A tall glazed door is held shut at its head by a bought magnetic catch, and the catch needs something to hang from.

- In front is the rear face of the case's rail above the door. Overhead is a ceiling panel, its underside 43 mm above the rail's lower edge. Both are wood and can be glued to.
- The catch hangs level with the rail's lower edge. Its two screws, 3 x 16, pass through ears 3 mm thick. They are 36 mm apart and 11 mm behind the rail's rear face.
- The magnet pulls with 13 N each time the door is opened.
- Each cabinet has four such doors, so 1,200 are needed a year.

The screws need solid wood 43 mm below the ceiling, and there are two faces at right angles to glue to. A plain oak block fills that corner: 80 mm long, 22 mm deep and 43 mm high. Two glued faces hold 13 N with ease.

The 22 mm puts the screws in the middle of its depth, with 11 mm of wood before and behind. The 80 mm leaves 22 mm beyond each screw, so the ends don't split. Two 2.1 mm pilots, 14 mm deep, suit the 13 mm of screw that gets past the ears. At 1,200 a year it is a saw cut and two drilled holes, and being plain it fits any of the four doors.

The part in CadQuery (millimetres):

```python
"""Catch block."""

import cadquery as cq

HUTCH_HEAD = 1839
HUTCH_LID = 1900
BOARD = 18
SHORT = 16
PILOT = 2.1
CATCH_Y = 29
CATCH_EARS = 18
EAR = 3
BLOCK_L = 80
EAR_PILOT = SHORT - EAR + 1

block = (
    cq.Workplane("XY")
    .box(BLOCK_L, 2 * (CATCH_Y - BOARD), HUTCH_LID - BOARD - HUTCH_HEAD, centered=(True, True, False))
    .faces("<Z")
    .workplane(origin=(0, 0, 0))
    .pushPoints([(-CATCH_EARS, 0), (CATCH_EARS, 0)])
    .hole(PILOT, EAR_PILOT)
)

result = block
```
